A plastic elbow for air tube swivels on this part, which screws into a metal M5 port. Distances run from the end face of the elbow's leg, inward.
- Leg: bore 5.2 mm to a depth of 3.2, then 3.6 to a depth of 4.9, where it breaks through a flat wall into a chamber 2.4 deep.
- The elbow must turn by hand, seal with an O-ring 3.3 x 1.2, and never come off. Air at proof pressure pushes it outward with 32 N.
- The leg cannot be stretched or undercut.
- Port side: stud end 3.7 long to ISO 16030, on a gasket 0.5 thick, 1.2 N m with a 7 mm spanner.
- Clear airway of about 2.4 mm throughout.
- 100,000 a year.

As the leg may not snap over anything, the stud itself has to change shape after it is in. I turn it from hexagon bar in C260, a brass that bears flaring. It goes in with a straight 3.4 end, whose last 0.7 mm is bored only 1.2; that holds the 5.6 mm³ of brass that the flare needs. A tapered drift through the 2.4 airway opens this mouth to 2.4 and so spreads the end to 4.2 mm inside the chamber. The program draws it spread. The mouth doubles in width, so trial pieces must still show that it reaches 4.2 without a crack. That rim bears on the flat wall with 0.3 mm a side beyond the 3.6 hole. The 32 N pull the 3.4 pilot with 32/4.6 = 7 MPa.

The elbow turns on a 5.0 journal and the 3.4 pilot, each with 0.2 of play. Between them a 1.6 mm gap holds the O-ring in 0.9 of height, a squeeze of 25%. It keeps 17% when the elbow is pushed aside.

The hexagon is 7 across flats, with corners turned to 7.8. It stands on a round 6.9 shoulder that bears on the gasket. The brass is left bare.

CAD program (build123d, mm):

```python
"""Stud, with its end spread. z = 0 is the face on the gasket and +z points into the elbow, whose leg ends at z = 6.7, 0.2 clear of the hexagon."""

import math
from build123d import *

M5 = 5
M5_NECK, M5_NECK_LENGTH = 4, 1.2  # thread relief, which centres the gasket
M5_LENGTH = 3.7  # stud end to ISO 16030, from the face that bears on the gasket; tightened to 1.2 N m
M5_BORE = 2.4
EDGE = 0.15  # broken edge of small turned pieces
STUD_FLATS, STUD_CORNER_D, STUD_HEX = 7, 7.8, 6.5
STUD_SHOULDER_D, STUD_SHOULDER = 6.9, 0.5  # bears on the gasket
LEG_BORE, PILOT_BORE = 5.2, 3.6  # the elbow turns on a journal and a pilot, with the O-ring between them
MOULDED_PLAY = 0.2  # of journal and pilot in the elbow's bores
STUD_JOURNAL_D, STUD_PILOT_D = LEG_BORE - MOULDED_PLAY, PILOT_BORE - MOULDED_PLAY
STUD_JOURNAL, STUD_GLAND, STUD_PILOT = 1.8, 1.6, 1.7  # their lengths, from the hexagon
FLARE_D, FLARE_CONE, FLARE_LENGTH, FLARE_PLAY = 4.2, 0.2, 0.65, 0.05  # the pilot's end, spread inside the elbow's chamber by a drift through the airway


def tan(degrees):
    return math.tan(math.radians(degrees))


def revolved(*section, mode=Mode.ADD):
    """Turns a half section, given as (diameter, z), about Z."""
    with BuildSketch(Plane.XZ) as half:
        Polygon(*[(d / 2, z) for d, z in section], align=None)
    revolve(half.sketch, Axis.Z, mode=mode)


def m5_end(face):
    """The contour of an M5 x 0.8 male end under a face, from its tip."""
    tip, neck, flank = face - M5_LENGTH, face - M5_NECK_LENGTH, (M5 - M5_NECK) / 2
    return [(M5_NECK, tip), (M5, tip + flank), (M5, neck), (M5_NECK, neck), (M5_NECK, face)]


STUD_BEVEL = (STUD_CORNER_D - STUD_SHOULDER_D) / 2 * tan(30)
STUD_FOOT = [(STUD_SHOULDER_D, 0), (STUD_SHOULDER_D, STUD_SHOULDER), (STUD_CORNER_D, STUD_SHOULDER + STUD_BEVEL)]
STUD_SWIVEL = [(STUD_PILOT_D, STUD_HEX + STUD_JOURNAL), (STUD_JOURNAL_D - EDGE, STUD_HEX + STUD_JOURNAL), (STUD_JOURNAL_D, STUD_HEX + STUD_JOURNAL - EDGE), (STUD_JOURNAL_D, STUD_HEX),
               (STUD_SHOULDER_D, STUD_HEX), (STUD_CORNER_D, STUD_HEX - STUD_BEVEL)]
FLARE_AT = STUD_HEX + STUD_JOURNAL + STUD_GLAND + STUD_PILOT + FLARE_PLAY
FLARE = [(STUD_PILOT_D, FLARE_AT), (FLARE_D, FLARE_AT + FLARE_CONE), (FLARE_D, FLARE_AT + FLARE_LENGTH), (M5_BORE, FLARE_AT + FLARE_LENGTH)]
end = FLARE

with BuildPart() as stud:
    revolved((M5_BORE, -M5_LENGTH), *m5_end(0), *STUD_FOOT, *reversed(STUD_SWIVEL), *end)
    with BuildSketch():
        Circle(STUD_CORNER_D)
        RegularPolygon(STUD_FLATS / 2, 6, major_radius=False, mode=Mode.SUBTRACT)
    extrude(amount=STUD_HEX, mode=Mode.SUBTRACT)

result = stud.part
```
